Five track rollers hang under a crawler's side frame on fixed shafts, and this part carries one end of all five against the inside of a frame wall; 480 are needed a year. The shaft ends are 22.05 mm in diameter with a 0.5 mm bevel at the tip, lie 95 mm above the ground at −367, −230, −41, 148 and 337 mm along the track, are pushed up from below and stop 1 mm short of the wall, where an M12 bolt through the wall clamps each one. The wall's lower edge is at 78 mm, cross plates begin at 126 mm, the rollers' end collars leave 8.65 mm beside the wall, and a roller that meets a stone puts 4.5 kN upward on each shaft end, in mud.

The clamping bolts should not carry the rollers, so each shaft end gets a seat of its own. I make one comb for all five: the laser then sets their spacing, and one piece is placed and welded where there would be five.

It is S355, 6.35 mm thick, which leaves 2.3 mm to the collars. The shaft stops 1 mm short of the wall and its bevel takes another 0.5 mm, so it bears on 4.85 mm of that: 4,500 / (22 × 4.85) = 42 MPa, low for this steel.

Each slot is 22.6 mm wide, open below and round at the top, so a shaft slides up with about half a millimetre of play. The 2 mm bevels at the mouth help it in. Pads 46 mm wide leave 11.7 mm of metal on each side of a slot and 13.7 mm above it. Between the pads only an 8 mm band remains, with 10 mm radii where it joins them. Its top at 120 mm stays 6 mm under the cross plates.

The part in FreeCAD (millimetres):

```python
"""Roller strip. A comb on the inside of each wall: the roller shafts bear in its slots, not on their bolts."""

import FreeCAD as App
import Part
from FreeCAD import Vector

ROLLER_XS = (-367, -230, -41, 148, 337)
THIN = 6.35
EYE_R = 20  # height of the track chain's rail, on which the rollers run, above the chain's pins
FOOT_DROP = 22
SHOE_PLATE = 5
GROUSER_HEIGHT = 10
PIN_Z = GROUSER_HEIGHT + SHOE_PLATE + FOOT_DROP
FRAME_BOTTOM = 78
STRIP_TOP, STRIP_BAND, STRIP_PAD, STRIP_R, SLOT_PLAY, SLOT_LEAD_IN = 120, 8, 46, 10, 0.6, 2
TREAD_D = 76
ROLLER_Z = PIN_Z + EYE_R + TREAD_D / 2
ROLLER_END_D = 22


def slot(x):
    r = (ROLLER_END_D + SLOT_PLAY) / 2
    low = FRAME_BOTTOM - 1
    a, b = Vector(x - r, low, 0), Vector(x + r, low, 0)
    c, d = Vector(x + r, ROLLER_Z, 0), Vector(x - r, ROLLER_Z, 0)
    edges = [
        Part.LineSegment(a, b).toShape(),
        Part.LineSegment(b, c).toShape(),
        Part.Arc(c, Vector(x, ROLLER_Z + r, 0), d).toShape(),
        Part.LineSegment(d, a).toShape(),
    ]
    return Part.Face(Part.Wire(edges)).extrude(Vector(0, 0, THIN))


def upright_edges(shape, y):
    return [e for e in shape.Edges if abs(e.CenterOfMass.y - y) < 1e-6 and abs(e.BoundBox.ZLength - THIN) < 1e-3]


band = Part.makeBox(ROLLER_XS[-1] - ROLLER_XS[0], STRIP_BAND, THIN, Vector(ROLLER_XS[0], STRIP_TOP - STRIP_BAND, 0))
pads = [
    Part.makeBox(STRIP_PAD, STRIP_TOP - FRAME_BOTTOM, THIN, Vector(x - STRIP_PAD / 2, FRAME_BOTTOM, 0))
    for x in ROLLER_XS
]
strip = band.multiFuse(pads).removeSplitter()
strip = strip.makeFillet(STRIP_R, upright_edges(strip, STRIP_TOP - STRIP_BAND))
for x in ROLLER_XS:
    strip = strip.cut(slot(x))
mouths = upright_edges(strip, FRAME_BOTTOM)
strip = strip.makeChamfer(SLOT_LEAD_IN, mouths)

result = strip
Part.show(result)
```
